Design the swing bolt that pulls a hinged tube collar shut. All distances are from the axis of its pivot pin.

The pin is 6 mm and crosses a slot in the fixed casting, 11.4 mm wide there, with a round floor 7.1 mm from the axis. The bolt passes through a fork 9 mm wide and carries a washer and an M8 hand nut. The nut's face works between 20.1 mm, with the collar fully drawn in, and 27.1 mm, where the bolt can swing out of the fork. The nut's thread is 10 mm long, with a 9.2 mm bore behind it. A handle bar closes that bore 20.7 mm from the nut's face.

The pull reaches 4.2 kN. The nut must not come off in the user's hands; it is screwed on before the bolt is pinned, and the tip can still be reached from the side then. Damp, sweaty use; 20,000 a year.

With the collar drawn right in, the handle bar stands 20.1 + 20.7 = 40.8 mm from the pin, so the bolt is 40 mm long and never touches it.

At 20,000 a year it is cold headed from 23MnB4, its M8 thread rolled and its surface zinc plated. The thread's 36.6 mm² carry 4.2 kN at 115 MPa. The end is a 13 mm ball, which turns inside the 7.1 mm floor, with flats 10.5 mm apart for side play in the slot. A 6.2 mm hole is drilled for the pin.

The last turn of thread, just behind the 1.5 mm point, is pinched to an oval 8.7 mm across once the nut is on. It runs freely in the nut's 9.2 mm bore but cannot enter the thread. That stops the nut's face at 37.25 - 10 = 27.25 mm, just after the bolt can leave the fork.

CAD program (OpenSCAD, mm):

```openscad
// Collar bolt.

$fn = 96;

BOLT_D = 8;
PITCH = 1.25;
COLLAR_BOLT_L = 40;  // the lips meet before it reaches the handle's bar
POINT_D = 5;
POINT_L = 1.5;
CUP_D = 3;
CUP_DEPTH = 0.5;
STAKE_D = 8.7;  // the last full turn of thread is pinched oval, which keeps the nut on its bolt
STAKE_L = PITCH;
COLLAR_EYE_D = 13;
EYE_W = 10.5;
COLLAR_PIN_D = 6;
PIN_PLAY = 0.2;
COLLAR_HOLE = COLLAR_PIN_D + PIN_PLAY;
length = COLLAR_BOLT_L;
eye = COLLAR_EYE_D;
hole = COLLAR_HOLE;
staked = true;

module shank() {
    rotate_extrude()
        polygon([
            [0, 0],
            [BOLT_D / 2, 0],
            [BOLT_D / 2, length - POINT_L],
            [POINT_D / 2, length],
            [CUP_D / 2, length],
            [0, length - CUP_DEPTH]
        ]);
}

module stake() {
    translate([0, 0, length - POINT_L - STAKE_L])
        linear_extrude(height = STAKE_L)
            scale([BOLT_D - STAKE_D / 2, STAKE_D / 2])
                circle(r = 1);
}

module bolt() {
    difference() {
        intersection() {
            union() {
                shank();
                sphere(d = eye);
            }
            cube([2 * eye, EYE_W, 3 * length], center = true);
        }
        rotate([90, 0, 0])
            cylinder(d = hole, h = 2 * eye, center = true);
    }
    if (staked)
        stake();
}

bolt();
```
